Each oar of a toy rowing boat rocks up and down in a rowlock, and the rowlock itself swivels on the boat's side. Heights are from the top of the ear that carries it.
- Ear: 2 mm thick, with an upright hole of 4.8 mm.
- Below the ear a collar is clamped to the swivel by an ST 2.2 × 6.5 screw. It needs 0.3 mm of running gap, has a recess 4.7 mm across and 0.5 mm deep for the swivel's end, and takes 1.3 mm of the screw.
- Oar: pivot 7.2 mm up; hub 6 mm across and 4.4 mm wide; shaft 4.2 mm beside it. It tips 22° down and 3° up, and sweeps 46°.
- A level pin, 3 mm across, joins them. Its length will follow this part.
- With a blade held fast in mid-stroke, 7.2 N along the pin.
- Fresh water and sun. 100,000 a year.

The oar needs two motions, so the part is a fork on a stub: the fork for lift, the stub for sweep. It's moulded in ABS, which takes a tapping screw directly.

The gap is 4.7 mm, which leaves the 4.4 mm hub 0.3 mm of play. Each cheek is 1.8 mm thick and 6 mm long. At 7.2 N on one cheek, 4.2 mm above the base, bending is 30/3.24 = 9 MPa.

The base is 3 mm thick. With the oar tipped 22°, its shaft still clears the base's edge by about 0.6 mm. The pin's holes are 3.2 mm, and the cheeks are rounded about them.

The swivel is 4.6 mm across and 2.8 mm long: the ear's 2 mm, the 0.3 mm gap and the 0.5 mm in the collar. The collar is therefore clamped to the swivel and never pinches the ear. The screw's pilot runs up through the base, as the swivel alone is too short for a thread.

CAD program (FreeCAD, mm):

```python
"""Rowlock."""

import FreeCAD as App
import Part
from FreeCAD import Vector
from math import radians, tan

RIB_DRAFT = 0.6
PLAY = 0.2  # running fit, on the diameter
LEAD = 0.3  # lead-in chamfer
PILOT_D = 1.7
PILOT_DEPTH = 6
EAR_T = 2
PIVOT_H = 7.2
HUB_W = 4.4
CHEEK_T, ROWLOCK_L, ROWLOCK_BASE, SWIVEL_D, SWIVEL_GAP = 1.8, 6, 3, 4.6, 0.3
OAR_PIN_D = 3
COLLAR_SINK = 0.5
Y, Z = Vector(0, 1, 0), Vector(0, 0, 1)


def bore(part, at, way, d, depth, draft=0):
    """A cored hole with a lead-in at its mouth."""
    if draft:
        hole = Part.makeCone(d / 2, d / 2 - depth * tan(radians(draft)), depth, at, way)
    else:
        hole = Part.makeCylinder(d / 2, depth, at, way)
    lead_in = Part.makeCone(d / 2 + LEAD, d / 2, LEAD, at, way)
    return part.cut(hole).cut(lead_in)


def pilot(part, at, way, depth=PILOT_DEPTH):
    """A cored hole in which a tapping screw cuts its own thread."""
    return bore(part, at, way, PILOT_D + 0.06, depth, RIB_DRAFT)


FORK_GAP = HUB_W + 0.3
FORK_W = FORK_GAP + 2 * CHEEK_T
SWIVEL_L = EAR_T + SWIVEL_GAP + COLLAR_SINK


def make_rowlock():
    """Stands on z = 0; the oar passes along X."""
    r = ROWLOCK_L / 2
    y = -FORK_W / 2
    sides = Part.makePolygon([
        Vector(-r, y, PIVOT_H),
        Vector(-r, y, 0),
        Vector(r, y, 0),
        Vector(r, y, PIVOT_H),
    ])
    top = Part.Arc(Vector(r, y, PIVOT_H), Vector(0, y, PIVOT_H + r), Vector(-r, y, PIVOT_H)).toShape()
    rowlock = Part.Face(Part.Wire(sides.Edges + [top])).extrude(Vector(0, FORK_W, 0))

    gap = Part.makeBox(2 * ROWLOCK_L, FORK_GAP, 2 * PIVOT_H, Vector(-ROWLOCK_L, -FORK_GAP / 2, ROWLOCK_BASE))
    rowlock = rowlock.cut(gap)

    tip = Part.makeCone((SWIVEL_D - LEAD) / 2, SWIVEL_D / 2, LEAD / 2, Vector(0, 0, -SWIVEL_L))
    swivel = Part.makeCylinder(SWIVEL_D / 2, SWIVEL_L - LEAD / 2, Vector(0, 0, LEAD / 2 - SWIVEL_L))
    rowlock = rowlock.multiFuse([swivel, tip]).removeSplitter()

    rowlock = pilot(rowlock, Vector(0, 0, -SWIVEL_L), Z, SWIVEL_L + ROWLOCK_BASE)
    rowlock = bore(rowlock, Vector(0, -FORK_W / 2, PIVOT_H), Y, OAR_PIN_D + PLAY, FORK_W)
    return rowlock


result = make_rowlock()
Part.show(result)
```
